All four fingers of a left prosthetic hand turn with one shaft, which a gear sector drives through a slip clutch. Places are in mm from the shaft's thumb-side end.

- Bushes, 6 mm bore: 0.3 to 4.3 and 49.3 to 53.3.
- Hubs, 13 mm across, that must not turn on the shaft and fit at one angle only: index 4.4 to 13.4, crank 13.4 to 22.2, middle 22.3 to 31.3, ring 40.2 to 49.2, little 58.1 to 67.1.
- Sector: 1:5 tapered bore, 14.38 at its big end and stretched by 0.03 as it is pressed on, hub from 31.75 to 35.75. A washer, a disc spring (9.2 bore) and an M9 × 0.75 nut press it on from the far side with 1,000 N. The washer must turn with the shaft.
- An M4 screw and washer hold the first end.
- Torque up to 10.1 N m, with 5.7 N m of bending beside the sector.
- 200 a year.

Torque and bending meet in a shaft that must pass 6 mm bushes, so I take quenched and tempered 42CrMo4, turned from bar and blackened.

The hubs sit on hexagons. One of 7 mm carries index finger, crank and middle finger, and a second one beyond the clutch carries the ring finger. The little finger lies beyond the far bush, so its hexagon is 5 mm and passes through. One corner of each is cut back as a key, which fixes the angle. Beside the sector the 7 mm hexagon sees about 160 MPa in shear (10.1 N m / 63 mm³) and as much in bending (5.7 N m / 35 mm³), or 320 MPa combined, well below yield.

The cone is 4.1 mm long, with its big end against the middle finger. Behind it the M9 neck has two flats 8 mm apart that keep the washer from turning. The ring finger's hexagon is milled from an 8 mm diameter, so sector, spring and nut slide over it from the far end. The M4 thread is 6.5 mm deep.

CAD program (OpenSCAD, mm):

```openscad
// Finger shaft. Its z, called y in the sizes below, runs toward the little finger; the thumb-side end lies at z = -30.3.

$fn = 96;
eps = 0.01;

PITCH = 0.7;  // ISO metric coarse, M4
BUSH_BORE = 6;
BUSH_FLANGE_T = 1;
END_THREAD_D = 4;
END_THREAD = 6.5;
END_PILOT = 8.2;  // depth of the tap drill under the blind thread
LEAD_IN = 0.3;
END_PLAY = 0.1;
RUNNING_PLAY = 0.03;
SHEET_PLAY = 0.3;  // end play across a side plate, whose thickness varies
PLATE_T = 3;
NEAR_Y = -27;  // the two inner faces
FAR_Y = 20;
FINGER_W = 9;
INDEX_Y = NEAR_Y + BUSH_FLANGE_T + END_PLAY + FINGER_W / 2;
FINGER_PITCH = (FAR_Y - BUSH_FLANGE_T - END_PLAY - FINGER_W / 2 - INDEX_Y) / 2;
MIDDLE_Y = INDEX_Y + FINGER_PITCH;
RING_Y = INDEX_Y + 2 * FINGER_PITCH;
LITTLE_Y = INDEX_Y + 3 * FINGER_PITCH;
SHAFT_HEX = 7;
END_HEX = 5;
HEX_PLAY = 0.05;
HEX_BLANK_D = 8;
CONE_D = 14.5;
CONE_L = 4.1;
CONE_TAPER = 1 / 5;
NUT_THREAD = 9;
NECK_FLATS = 8;
SHAFT_FROM = NEAR_Y - PLATE_T - SHEET_PLAY;
SHAFT_TO = LITTLE_Y + FINGER_W / 2 - END_PLAY;
CONE_Y = MIDDLE_Y + FINGER_W / 2;
NECK_FROM = CONE_Y + CONE_L;
NECK_TO = RING_Y - FINGER_W / 2;
SHAFT_HEXAGONS = [
    [SHAFT_HEX, INDEX_Y - FINGER_W / 2, CONE_Y],
    [SHAFT_HEX, NECK_TO, NECK_TO + FINGER_W],
    [END_HEX, LITTLE_Y - FINGER_W / 2, SHAFT_TO],
];

// The room of a blind tapped hole, from z = 0 up.
module tapped(size, depth, pilot) {
    translate([0, 0, -eps]) {
        cylinder(d = size, h = depth + eps);
        cylinder(d = size - PITCH, h = pilot + eps);
    }
}

// The corner on +x is cut back as a key, so that a hub goes on in one way only.
module hexagon(flats) {
    intersection() {
        circle(d = flats / cos(30), $fn = 6);
        translate([-flats / 2 * 3, -flats])
            square([flats * 2, flats * 2]);
    }
}

// What is milled off a shaft of that diameter to leave the section.
module flats_room(d, low, high) {
    translate([0, 0, low])
        linear_extrude(high - low)
            difference() {
                circle(r = d);
                children();
            }
}

// The turned finger shaft without its cone, as [diameter, y]. Each hexagon begins with a lead-in.
module turned_core() {
    journal = BUSH_BORE - RUNNING_PLAY;
    nose = SHAFT_HEX - 2 * LEAD_IN;
    ramp = (HEX_BLANK_D - SHAFT_HEX) / 2 + LEAD_IN;
    near = SHAFT_HEXAGONS[0][1];
    far = SHAFT_HEXAGONS[1][2];
    tip = END_HEX - 2 * LEAD_IN;
    inside_cone = CONE_Y + CONE_L / 2;
    profile = [
        [0, SHAFT_FROM],
        [journal - 2 * LEAD_IN, SHAFT_FROM],
        [journal, SHAFT_FROM + LEAD_IN],
        [journal, near],
        [nose, near],
        [HEX_BLANK_D, near + ramp],
        [HEX_BLANK_D, inside_cone],
        [NUT_THREAD, inside_cone],
        [NUT_THREAD, NECK_TO - (NUT_THREAD - HEX_BLANK_D) / 2],
        [HEX_BLANK_D, NECK_TO],
        [HEX_BLANK_D, far - ramp],
        [nose, far],
        [journal, far],
        [journal, SHAFT_TO - (journal - tip) / 2],
        [tip, SHAFT_TO],
        [0, SHAFT_TO],
    ];
    rotate_extrude()
        polygon([for (p = profile) [p[0] / 2, p[1]]]);
}

module neck_section() {
    square([NUT_THREAD + 1, NECK_FLATS], center = true);
}

module shaft() {
    difference() {
        turned_core();
        for (h = SHAFT_HEXAGONS)
            flats_room(HEX_BLANK_D, h[1], h[2] + eps)
                hexagon(h[0] - HEX_PLAY);
        flats_room(NUT_THREAD, NECK_FROM - eps, NECK_TO + eps)
            neck_section();
        translate([0, 0, SHAFT_FROM])
            tapped(END_THREAD_D, END_THREAD, END_PILOT);
    }
    translate([0, 0, CONE_Y])
        cylinder(d1 = CONE_D, d2 = CONE_D - CONE_TAPER * CONE_L, h = CONE_L);
}

shaft();
```
